Behind the piston of a short air cylinder, one piece has to clamp the piston to its rod, brake the return stroke and land on a rubber bumper.

Datum: the piston's rear clamping face, z rearward.
- Rod: M6 thread from z = 0.5 to 7.2; tightened to 4 N m.
- Round the clamping face lie a skirt, a magnet ring (12 inside) and a guide ring (19.95 outside), all 2 long. They must be shut in but not squeezed.
- Bore 20.
- Bumper face at z = 11.7 when retracted, in a recess 12.5 wide; landing force up to 2 kN, on as large a flat face as possible.
- The fixed cover's end stands at z = 3.5 at that moment, and the bumper gives 0.4.
- A lip seal for a 12 mm boss stands at z = 4.2 at the stop. Over 3 mm of travel, trapped air must escape through an opening that shrinks from about 0.4 to 0.05 mm².
- 10,000 a year.

I make it a cap nut. A hub of 11.8 passes through the magnet and clamps the piston. At 2.1 long it keeps the 0.6 flange 0.1 clear of the rings. The flange, 19.5 across, ends at z = 2.7, so 0.8 remains to the cover and 0.4 with the bumper squeezed.

The 12 mm boss runs to z = 7.8, with a cone at its end for the lip. Three grooves, at the tip 0.25 below the 12 mm surface, slope up over 1.5, 2.5 and 6 mm, the last cut short at 4. Only the longest is still open at the stop.

Beyond the boss comes a hexagon of 10, which turns the nut and fits the recess. The thread is blind, so the nose meets the bumper with a whole face, 9.7 across. A flat-bottomed hole leaves 1.2 mm of end wall. With 28 MPa on it that sees 0.75 × 28 × (2.5 / 1.2)² = 91 MPa, which 6061-T6 carries. It is turned and milled from bar, with the hub turned and tapped last.

The part in CadQuery (millimetres):

```python
"""Rear cushion boss. It is also the piston's cap nut; its flange shuts in the magnet and the guide ring, and its closed nose meets the rear bumper."""

import math
import cadquery as cq

STROKE = 30
COVER_L = 12
BARREL_L = 43
PITCH = {4: 0.7, 5: 0.8, 6: 1, 8: 1}  # of each thread; the M8 is fine
CORE = {m: round(m - p, 1) for m, p in PITCH.items()}
TAP_LEAD, CHIP_ROOM = 2.5, 1.5  # pitches beyond the full thread of a blind hole, and beyond the tap
EDGE = 0.15  # edge break
LEAD = 0.3  # lead-in chamfer
SPIGOT_L = 2.2
REAR_FLOOR_T = 4
STEM_M = 6
PISTON_D = 19.5
FRONT_LAND, REAR_LAND = 1, 0.6
SEAL_GROOVE_W = 2
SKIRT_L = 2
MAGNET_ID = 12
MAGNET_PLAY, END_PLAY = 0.2, 0.1
BOSS_D, BOSS_L = 12, 4.3  # from the spigot's end at the stop; 3 mm of it pass the seal's lip
BOSS_LEAD, BOSS_TIP_D = 0.8, 11
THROTTLE_D, THROTTLE_DEPTH, THROTTLE_L = 2, 0.25, 4
THROTTLE_RUNS = (1.5, 2.5, 6)  # the length in which each slopes up to the surface; the last is cut short
NUT_AF, NUT_THREAD_L = 10, 6.5  # a blind thread, so that the nose meets the bumper with a whole face
FLANGE_T = 0.6
FRONT_BUMPER_T = 1.5
REAR_BUMPER_T = 2
BODY_L = 2 * COVER_L + BARREL_L
COVER_TOP = COVER_L + SPIGOT_L
PISTON_DISC_L = FRONT_LAND + SEAL_GROOVE_W + REAR_LAND
HUB_D, HUB_L = MAGNET_ID - MAGNET_PLAY, SKIRT_L + END_PLAY
PISTON_Y = COVER_TOP + STROKE + FRONT_BUMPER_T
NUT_Y = PISTON_Y + PISTON_DISC_L
NUT_L = COVER_TOP - BOSS_L - REAR_BUMPER_T - REAR_FLOOR_T
REAR_BOSS_L = BODY_L - REAR_FLOOR_T - REAR_BUMPER_T - NUT_Y
THROTTLES = [(90 + k * 360 / len(THROTTLE_RUNS), run) for k, run in enumerate(THROTTLE_RUNS)]


def turned(points):
    """A half section (radius, height) revolved about Z."""
    return cq.Workplane("XZ").polyline(points).close().revolve(360, (0, 0, 0), (0, 1, 0))


def tap_depth(m, thread_l):
    return thread_l + TAP_LEAD * PITCH[m]


def core_depth(m, thread_l):
    return tap_depth(m, thread_l) + CHIP_ROOM * PITCH[m]


def blind_thread(m, thread_l):
    """A countersunk, flat-bottomed blind hole that goes up from the origin, with thread_l of full thread."""
    tapped, drilled = tap_depth(m, thread_l), core_depth(m, thread_l)
    return turned([(0, 0), (m / 2 + EDGE, 0), (m / 2, EDGE), (m / 2, tapped), (CORE[m] / 2, tapped), (CORE[m] / 2, drilled), (0, drilled)])


def throttle_groove(tip, angle, run):
    """A throttle groove from the boss's tip down to the groove's end."""
    start, length = (BOSS_D + THROTTLE_D) / 2 - THROTTLE_DEPTH, min(run, THROTTLE_L)
    return (
        cq.Workplane("XY", origin=(start, 0, tip))
        .circle(THROTTLE_D / 2)
        .workplane(offset=-length)
        .center(THROTTLE_DEPTH * length / run, 0)
        .circle(THROTTLE_D / 2)
        .loft(ruled=True)
        .rotate((0, 0, 0), (0, 0, 1), angle)
    )


base, tip = HUB_L + FLANGE_T, REAR_BOSS_L - NUT_L
flange = [
    (HUB_D / 2 - LEAD, 0),
    (HUB_D / 2, LEAD),
    (HUB_D / 2, HUB_L),
    (PISTON_D / 2, HUB_L),
    (PISTON_D / 2, base - LEAD),
    (PISTON_D / 2 - LEAD, base),
]
cushion = [(BOSS_D / 2, base), (BOSS_D / 2, tip - BOSS_LEAD), (BOSS_TIP_D / 2, tip)]
nose = [(BOSS_TIP_D / 2, REAR_BOSS_L - LEAD), (NUT_AF / 2 - EDGE, REAR_BOSS_L)]
boss = turned([(0, 0), *flange, *cushion, *nose, (0, REAR_BOSS_L)])

hexagon = (
    cq.Workplane("XY", origin=(0, 0, tip))
    .circle(BOSS_D / 2)
    .polygon(6, NUT_AF / math.cos(math.radians(30)))
    .extrude(NUT_L)
)
boss = boss.cut(hexagon).cut(blind_thread(STEM_M, NUT_THREAD_L))

for angle, run in THROTTLES:
    boss = boss.cut(throttle_groove(tip, angle, run))

result = boss
```
